Under the steering pivot of a field robot, a 60 × 80 × 8 mm shaft seal sits flush in the end of a housing 96 mm across, and greasing can push it out. A part is needed that keeps it in and gives a rubber V-ring, which turns with the 60 mm shaft, a face to run on at about 72 mm diameter. The housing's end has four M3 threads on an 88 mm circle, the V-ring leaves 2 mm of height, mud and water splash the place, the steering turns ±95°, and the yearly need is 120.

The rubbing lip decides the material. Plated or painted steel would wear through and rust under it, so I take cold-rolled 304 sheet, which is smooth as delivered, and cut it by laser with its protective film on. At 2 mm it fills the height that the V-ring leaves.

It is a plain ring. The 63 mm bore clears the shaft by 1.5 mm all round and still covers most of the seal's face. The outside is 98 mm, 1 mm beyond the housing all round. Four 3.4 mm holes take the M3 screws; their heads begin at about 82 mm diameter, well outside the lip's track. The edges are broken by hand, so that the running face isn't tumbled, and the ring is passivated.

CAD program (build123d, mm):

```python
"""Seal cover. Cold-rolled stainless: the V-ring's lip runs on it, greased, and it keeps the lower seal in against the grease gun."""

import math
from build123d import *

CLEAR = {3: 3.4, 4: 4.5, 5: 5.5, 6: 6.6, 8: 9, 10: 11, 12: 13.5}  # ISO 273 medium
FACE_RING_T = 2
FACE_RING_BORE = 63
FACE_RING_PCD = 88
HOUSING_D = 96


def polar(r, angle):
    return r * math.cos(math.radians(angle)), r * math.sin(math.radians(angle))


def circle_of(count, pcd, start=0):
    return [polar(pcd / 2, start + 360 * k / count) for k in range(count)]


def chamfered(steps):
    """(radius, z) points from (diameter, z) or (diameter, z, chamfer) corners."""
    plain = [Vector(s[0] / 2, s[1]) for s in steps]
    points = []
    for k, (p, step) in enumerate(zip(plain, steps)):
        ends = [p + (q - p).normalized() * step[2] for q in (plain[k - 1], plain[(k + 1) % len(plain)])] if len(step) > 2 else [p]
        points += [(e.X, e.Y) for e in ends]
    return points


def half_section(steps, roots=()):
    """roots: diameter, z and radius of each inside corner that is rounded."""
    with BuildSketch(Plane.XZ) as section:
        Polygon(*chamfered(steps), align=None)
        for d, z, r in roots:
            fillet(section.vertices().sort_by_distance((d / 2, z))[0], r)
    return section.sketch


def discs(points, d, plane=Plane.XY):
    with BuildSketch(plane) as circles:
        with Locations(*points):
            Circle(d / 2)
    return circles.sketch


FACE_RING_SCREWS = circle_of(4, FACE_RING_PCD, 45)


def turned(steps):
    with BuildPart() as piece:
        revolve(half_section(steps), Axis.Z)
    return piece.part


def ring(bore, d, low, high):
    return turned([(bore, low), (d, low), (d, high), (bore, high)])


with BuildPart() as cover:
    add(ring(FACE_RING_BORE, HOUSING_D + 2, 0, FACE_RING_T))
    extrude(discs(FACE_RING_SCREWS, CLEAR[3]), FACE_RING_T, mode=Mode.SUBTRACT)

result = cover.part
```
